- Role: the outer half of a clamp that holds an energy module to the side of an ocean float.
- Datum: module axis and the clamp's mid-height; +X points away from the float.
- Module: 160 mm tube with two rings, 171 mm across and 5 mm high. The rings start 17.8 mm below and 12.5 mm above mid-height.
- A rubber liner, 20 mm high, lies between the rings and must be squeezed to 3 mm.
- The fixed half of the clamp is 35 mm high and ends at X = 0. The two halves must not touch.
- Two shoulder screws, 6 mm with 10 mm heads, lie along X at Y = ±88 mm. Tightened home, the undersides of their heads stand at X = 13 mm.
- Pull: about 500 N a screw. On the lifting rope the module's 31 kg hangs on the clamp.
- Sea water, sun, hot decks.
- 48 a year.

The band must keep its length for years, since the liner's squeeze depends on it. Acetal creeps little at low stress, doesn't corrode and can't start galvanic corrosion on the aluminium tube; sea water held in the crevices still can pit it where the paint is damaged. It must be a black, UV-stabilised grade, since plain acetal turns brittle in the sun. At 48 a year it is milled from plate.

It is a half ring from 83 to 93 mm radius: 80 for the tube, 3 for the squeezed liner and 10 of wall. It stops at X = 1 mm, so the halves never meet. The heads land on flat seats at X = 13 mm, which leaves ears 12 mm long.

Rebates of 86 mm radius and 5 mm height at both edges take the module's rings. The land between them carries the weight and gives 0.3 mm of play lengthwise.

Beside a 10.5 mm screw pocket the section is 14.5 × 10 + 10 × 7 = 215 mm², so 500 N gives 2.3 MPa. That is low enough for lasting load. Under each head only about 45 mm² bears, so the pressure there is 11 MPa. At a creep modulus near 1,000 MPa the heads can sink into the 12 mm ears by 0.13 mm at most over the years. The ring's full section of 320 mm² carries 1.6 MPa, so each 125 mm from seat to crown stretches by 0.2 mm. A hot deck takes another 0.3 mm, since acetal grows more than aluminium. Of the liner's 1 mm of squeeze about 0.4 mm is then left, so it still holds.

The part in CadQuery (millimetres):

```python
"""Upper band."""

import cadquery as cq

HOUSING_D = 160
CLAMP_H = 35
CLAMP_WALL = 10
LINER_SET = 3
LEDGE_H = 5
REBATE_W = 6
SHOULDER_D = 6
BAND_GAP = 1
BAND_EAR = 12


def clamp_seat(d):
    return d / 2 + LINER_SET


def clamp_face(d):
    return clamp_seat(d) + CLAMP_WALL


def band_screw_y(d):
    return (clamp_seat(d) + clamp_face(d)) / 2


def band_holes(d):
    return (
        cq.Workplane("YZ", origin=(BAND_GAP, 0, 0))
        .pushPoints([(way * band_screw_y(d), 0) for way in (-1, 1)])
        .circle((SHOULDER_D + 0.2) / 2)
        .extrude(BAND_EAR + 1)
    )


def band_seats(d):
    reach = 45
    return (
        cq.Workplane("YZ", origin=(BAND_GAP + BAND_EAR, 0, 0))
        .pushPoints([(way * band_screw_y(d), 0) for way in (-1, 1)])
        .circle(10.5 / 2)
        .extrude(reach - BAND_GAP - BAND_EAR)
    )


def rebates(d, band):
    for z in (-CLAMP_H / 2, CLAMP_H / 2 - LEDGE_H):
        band = band.cut(cq.Workplane("XY", origin=(0, 0, z)).circle(d / 2 + REBATE_W).extrude(LEDGE_H))
    return band


def make_band(d):
    half = cq.Workplane("XY", origin=(BAND_GAP, 0, 0)).box(d, 2 * d, 2 * CLAMP_H, centered=(False, True, True))
    return (
        cq.Workplane("XY")
        .circle(clamp_face(d))
        .circle(clamp_seat(d))
        .extrude(CLAMP_H / 2, both=True)
        .intersect(half, clean=True)
        .cut(band_seats(d))
        .cut(band_holes(d))
    )


def make_upper_band():
    return rebates(HOUSING_D, make_band(HOUSING_D))


result = make_upper_band()
```
